An electrical cabinet on a transfer cart has two doors and is open at the front. This part is the rim round the opening, which the doors seal against. Measured from the opening's centre:

- The cabinet is 1,200 mm wide and 710 high outside, of 2 mm sheet. The part sits inside its front edge. The upper corners have an inside radius of 2 mm; the lower ones are square.
- A foam gasket, 18 mm wide, is glued round its outer edge.
- An upright bar that the doors' lock pulls on is held at top and foot by two M5 screws each, at ±12 mm across and ±320 mm up and down. The lock pulls with 190 N, 30 mm above the centre. The screws must lie inside the sealed area.
- A mounting plate of 1,080 x 600 mm, already wired, goes in from the front.
- IP54. Needed: 40 a year.

Two things squeeze this rim: the gasket and the bar's screws need width, and the mounting plate needs a large opening. A rim of 45 mm serves both. The opening is 1,106 x 616 mm, so the plate passes with 13 mm at each side and 8 above and below.

The gasket covers the outer 18 mm. The four screw holes, 5.5 mm wide, keep about 12 mm from its inner edge, so no screw pierces the seal.

The outline is 1,196 x 706 mm and fills the cabinet between its walls. The upper corners are rounded by 2 mm to follow the bends, and the lower ones are left square.

It is one flat piece of 2 mm DC01, laser cut. Four strips would waste less sheet, but each corner would have a joint to grind flat under the gasket. The lock's 190 N reaches it as 104 N at the bar's top and 86 N at its foot, close to the welded edge.

The model, in CadQuery:

```python
"""Cabinet frame."""

import cadquery as cq

CLEAR = {4: 4.5, 5: 5.5, 6: 6.6, 8: 9, 10: 11, 12: 13.5, 14: 15.5}  # clearance holes, ISO 273
SHEET = 2
CAB_W = 1200
CAB_H = 710
CAB_RIM = 45
BAR_SCREW = 320


half, high = CAB_W / 2 - SHEET, CAB_H / 2 - SHEET
opening = (
    cq.Workplane("XY")
    .rect(2 * (half - CAB_RIM), 2 * (high - CAB_RIM))
    .extrude(SHEET)
    .edges("|Z")
    .fillet(10)
)
frame = (
    cq.Workplane("XY")
    .rect(2 * half, 2 * high)
    .extrude(SHEET)
    .edges("|Z")
    .edges(">Y")
    .fillet(SHEET)
    .cut(opening)
    .faces(">Z")
    .workplane(origin=(0, 0, 0))
    .rarray(24, 2 * BAR_SCREW, 2, 2)
    .hole(CLEAR[5])
)

result = frame
```
